One gearbox serves motors with two shaft sizes. Its hub fits the larger; this piece adapts it to the smaller and is taken out when not needed. Depths count from the hub's open end.

- Hub: bore 19.02, 36.5 deep; four fingers formed by slits 20 deep, clamped from outside between 0 and 14.
- Motor shaft: 16 h6, plain, reaching 30 deep.
- The motor's pilot face stands 2 in front of the hub.
- Clamping must pass through to the shaft: 42 Nm peak by friction.
- Stays in the hub by itself during shipping and fitting, and comes out by hand.
- Dry; up to 5,000 rpm.
- 2,000 a year, one with every gearbox.

A closed sleeve would resist the clamp, so the bush is slit along its whole length, 1.5 mm wide. It then closes with the hub's fingers and passes their force to the shaft.

The outside is 19.08 mm, 0.06 mm larger than the hub's bore. Pushed in by hand, the bush springs lightly against the bore and stays there. Its own bore is 16.08 mm when free, which allows for that closing.

At 25 mm long it runs through the whole clamped zone and past the ends of the hub's slits. A rim 22 mm across and 1 mm thick stops it at the hub's face and gives fingers or a tool something to pull. It leaves 1 mm to the motor.

The wall is only 1.5 mm, so outside and bore are turned in one chucking to keep them concentric. The slit is milled last. Plain C45 is enough, since the bush carries only pressure and friction.

The part in build123d (millimetres):

```python
"""Reducing bush. Slit right through, so that it springs lightly against the hub's bore; it is pulled out by its rim."""

from build123d import *

EDGE = 0.5
GROUND_SLIP = 0.02
MOTOR_SHAFT_D = 19
BUSH_SHAFT_D, BUSH_L, BUSH_RIM_D, BUSH_RIM_T, BUSH_SPRING = 16, 25, 22, 1, 0.06
BUSH_D, BUSH_BORE = (d + GROUND_SLIP + BUSH_SPRING for d in (MOTOR_SHAFT_D, BUSH_SHAFT_D))
SLIT_W = 1.5


def round_step(d, z0, z1, mode=Mode.ADD):
    """A turned diameter between two heights."""
    with Locations((0, 0, (z0 + z1) / 2)):
        Cylinder(d / 2, z1 - z0, mode=mode)


def bore(d, z0, z1):
    round_step(d, z0, z1, Mode.SUBTRACT)


def break_rims(part, size, *rims):
    """Chamfers the circular edges given as (diameter, height)."""
    circles = part.edges().filter_by(GeomType.CIRCLE)
    chamfer([e for e in circles for d, z in rims if abs(2 * e.radius - d) < 0.1 and (e.arc_center - Vector(0, 0, z)).length < 0.01], size)


with BuildPart() as bush:
    round_step(BUSH_RIM_D, -BUSH_RIM_T, 0)
    round_step(BUSH_D, 0, BUSH_L)
    bore(BUSH_BORE, -BUSH_RIM_T, BUSH_L)
    break_rims(bush, EDGE, (BUSH_D, BUSH_L), (BUSH_BORE, -BUSH_RIM_T))
    Box(BUSH_RIM_D, SLIT_W, 2 * BUSH_L, align=(Align.MIN, Align.CENTER, Align.CENTER), mode=Mode.SUBTRACT)

result = bush.part
```
